Each arm of a spraying drone ends in a green status light that the pilot must see from ahead and from the side. This part covers the light and closes the arm's end.

Datum: the flat end face of the motor clamp; distances run outward unless stated.

- Clamp: 47 outside, 40 bore. Cables fill the bore from 18 behind the face.
- Two M3 screws enter from opposite sides, 8 behind the face. Their tips reach to 17 from the axis and must hold the part against turning.
- Lamp board: a disc 33.4 across, 1.6 thick, to be bonded in with its front at the datum.
- Below the clamp, 24 behind the face, hang two lips, 14 wide together and down to 40 from the axis, with a 2 mm slit between. Shield it from spray coming from ahead.
- Knocks, sun, crop chemicals. 1200 a year.

Green-tinted polycarbonate passes the light and takes knocks. It fails on the other two counts: plain polycarbonate yellows in the sun, and the solvents and wetting agents in crop sprays crack it where it is under stress. The lens is therefore made of a green-tinted, UV-stabilised transparent polyamide (PA PACM12), which resists both and takes knocks too. With 1200 a year and this many functions in one piece, moulding is the sensible process.

A spigot of 39.8 mm enters the bore by 15 mm and stops short of the cables. Two 3.3 mm cross holes, drilled after moulding, take the screw tips, so the lens can neither turn nor fall out. Inside the spigot a shoulder at the datum seats the board.

The dome is 37 mm across and stands 18 mm out, so light also leaves sideways. Its wall is 2.8 mm. A separate 2.4 mm skirt with twelve small ribs surrounds it; one solid ring there would be thick enough to sink.

A tab 22 mm wide reaches 39 mm below the axis, in front of all but the last millimetre of the lips and their slit. It is hollow from behind, again to keep the walls even. A straight inner end, 25 mm from the axis, would leave 3.9 to 5.5 mm of solid plastic against the skirt, thick enough to sink. The hollow's inner end therefore follows the skirt from a radius of 23.5 mm, which leaves 2.4 to 2.5 mm, and at most 2.9 mm in its rounded corners.

CAD program (CadQuery, mm):

```python
"""Lamp lens, moulded in green-tinted, UV-stabilised transparent polyamide (PA PACM12)."""

import math
import cadquery as cq

TUBE_D = 40
POD_FRONT = 51
LAMP_SCREW_X = 43
LAMP_HOLE = 3.3
LENS_D, LENS_DOME_D, LENS_H, LENS_SKIRT, LENS_SPIGOT, LENS_WALL, LENS_FLUTES = 47, 37, 18, 11, 15, 2.8, 12
LENS_TAB = (39, 22, 9)  # reach, width, height
tan = lambda degrees: math.tan(math.radians(degrees))


def outline(points):
    """A closed outline; a third number rounds that corner."""
    corners = [p[:2] for p in points]
    sketch = cq.Sketch().polygon([*corners, corners[0]])
    for x, y, radius in (p for p in points if len(p) > 2):
        sketch = sketch.vertices(cq.selectors.NearestToPointSelector((x, y, 0))).fillet(radius).reset()
    return sketch


def make_lamp_lens(drilled=True):
    """It looks along z from the clamp's end face; the tab that shields the slit points along x."""
    r, dome, spigot, w = LENS_D / 2, LENS_DOME_D / 2, TUBE_D / 2 - 0.1, LENS_WALL
    reach, width, high = LENS_TAB
    lean = tan(1.5)

    # of the tab; its inner end follows the skirt, so that the root doesn't sink
    skirt = cq.Workplane(obj=cq.Solid.makeCone(r, r + high * lean, high)).rotate((0, 0, 0), (0, 0, 1), 180)
    hollow = (
        cq.Workplane("XY")
        .placeSketch(outline([(r - 5, 2.4 - width / 2), (reach - 2.4, 2.4 - width / 2, 1),
                              (reach - 2.4, width / 2 - 2.4, 1), (r - 5, width / 2 - 2.4)]))
        .extrude(high - 2.4, taper=1.5)
        .cut(skirt)
        .edges().sort(lambda e: e.Center().x)[:2]
        .fillet(1)
    )

    lens = (
        cq.Workplane("XZ")
        .placeSketch(outline([
            (0, LENS_H), (dome - 0.5, LENS_H - 2, 6), (dome, w), (r - 2.4, w),
            (r - 2.4 + 8 * lean, LENS_SKIRT), (r - LENS_SKIRT * lean, LENS_SKIRT), (r, 0), (spigot, 0),
            (spigot - 0.15, -LENS_SPIGOT), (spigot - w + 0.15, -LENS_SPIGOT), (spigot - w - 0.1, 0),
            (dome - w, 0), (dome - w - 0.45, LENS_H - 2 - w + 0.2, 3.5), (0, LENS_H - w),
        ]))
        .revolve(360, (0, 0, 0), (0, 1, 0))
    )

    flute = cq.Solid.makeCone(1.6, 1.3, LENS_SKIRT)
    flutes = (
        cq.Workplane("XY")
        .polarArray(r - 0.5, 180 / LENS_FLUTES, 360, LENS_FLUTES)
        .eachpoint(lambda loc: flute.moved(loc), useLocalCoordinates=True)
    )

    tab = (
        cq.Workplane("XY")
        .placeSketch(outline([(r - 1.2, -3), (r - 3.4, -width / 2), (reach, -width / 2, 3),
                              (reach, width / 2, 3), (r - 3.4, width / 2), (r - 1.2, 3)]))
        .extrude(high, taper=1.5)
    )

    lens = lens.union(flutes).union(tab).cut(hollow)
    if drilled:
        screw_hole = (
            cq.Workplane("XZ", origin=(0, 0, LAMP_SCREW_X - POD_FRONT))
            .circle(LAMP_HOLE / 2)
            .extrude(r, both=True)
        )
        lens = lens.cut(screw_hole)
    return lens


result = make_lamp_lens()
```
